- One of two uprights that hold a control panel when the housing is off.
- Datum: the front face of a steel frame, and the lower of two 3.3 mm pilot holes in it. The second is 17 above.
- Panel: two bosses for 4.2 screws, 20 apart up a slope of 50° to horizontal. The lower is 14.0 behind the datum face and 238.9 up; the upper is 26.8 behind and 254.2 up. The strut bears on them from behind and below.
- The panel must be set in height by about 2 mm either way, to meet its opening in the housing.
- Load: a thumb pushes the panel with 20 N per strut.
- Warm, dry air.
- 8,000 a year.

A push at the top of a tall, thin strip bends it, so stiffness decides. Take 20 N square to the panel, which is 15 N rearward, at 220 mm. A flat strip 24 x 2 mm would give way by about 16 mm. With both edges folded forward into a channel 13 mm deep, the second moment rises from 16 to about 1,430 mm⁴ and the movement, without that of the tab above, falls to 0.2 mm.

Galvanised sheet of 2 mm, laser cut and folded, needs no die at 8,000 a year.

The flanges stop 8 mm below the bend to the panel, so the brake can reach it. Above them a tab 15 mm wide leans back along the panel's slope, with two 4.5 mm holes. Its root is the weakest section: with all 20 N on the upper screw, 51 mm away, it sees 20 x 51 / 10 = 102 MPa, still below the sheet's yield.

At the foot, two upright slots of 5 x 9 mm give the height setting.

CAD program (CadQuery, mm):

```python
"""Strut. z is up and y to the rear; the lower pilot hole, in the frame's front face, is at y = -177, z = 84."""

import math
import cadquery as cq

CLEAR = 4.5
PANEL_TILT = 50
TILT = math.radians(PANEL_TILT)
PANEL = cq.Plane(origin=(0, -180, 334.5), xDir=(1, 0, 0), normal=(0, -math.sin(TILT), math.cos(TILT)))  # the panel's axes: y up its slope, z out of its face
SEAT_N = -20.5
STRUT_W = 24
STRUT_ZS = (84, 101)
STRUT_VS = (2, 22)
DECK_T, BEND_R = 2, 2
DECK_FRONT = -177


def behind_panel(v, n):
    """y and z of a point in the panel's frame."""
    return PANEL.toWorldCoords((0, v, n)).toTuple()[1:]


def bend(y, n):
    """y and z of the corner where the upright plane at y meets the tilted plane at n."""
    return behind_panel((y - behind_panel(0, n)[0]) / PANEL.yDir.y, n)


web = DECK_FRONT - DECK_T / 2
back = DECK_FRONT - DECK_T
knee = bend(web, SEAT_N - DECK_T / 2)
low, high = STRUT_ZS[0] - 10, knee[1] - 8
tip = STRUT_VS[1] + 8

# the strip that carries the panel
inner = bend(DECK_FRONT, SEAT_N - DECK_T)
outer = bend(back, SEAT_N)
strip = (
    cq.Workplane("YZ", origin=(-7.5, 0, 0))
    .polyline([
        (DECK_FRONT, low),
        inner,
        behind_panel(tip, SEAT_N - DECK_T),
        behind_panel(tip, SEAT_N),
        outer,
        (back, low),
    ])
    .close()
    .extrude(15)
)
strip = strip.edges("|X").edges(cq.selectors.NearestToPointSelector((0, *inner))).fillet(BEND_R)
strip = strip.edges("|X").edges(cq.selectors.NearestToPointSelector((0, *outer))).fillet(BEND_R + DECK_T)

# the channel, open to the front
legs = cq.Workplane("XY", origin=(0, web - 12, low))
channel = (
    legs.box(STRUT_W, 12 + DECK_T / 2, high - low, centered=(True, False, False))
    .edges("|Z and >Y")
    .fillet(BEND_R + DECK_T)
)
channel = channel.cut(
    legs.box(STRUT_W - 2 * DECK_T, 12 - DECK_T / 2, high - low, centered=(True, False, False))
    .edges("|Z and >Y")
    .fillet(BEND_R)
)

holes = (
    cq.Workplane(PANEL)
    .workplane(offset=SEAT_N - 2.5)
    .pushPoints([(0, v) for v in STRUT_VS])
    .circle(CLEAR / 2)
    .extrude(5)
)

# slots: the panel is set in height to a gauge, then the screws are tightened
slots = (
    cq.Workplane("XZ", origin=(0, web + DECK_T, 0))
    .pushPoints([(0, z) for z in STRUT_ZS])
    .slot2D(4 + CLEAR + 0.5, CLEAR + 0.5, 90)
    .extrude(2 * DECK_T)
)

result = strip.union(channel).cut(holes).cut(slots)
```
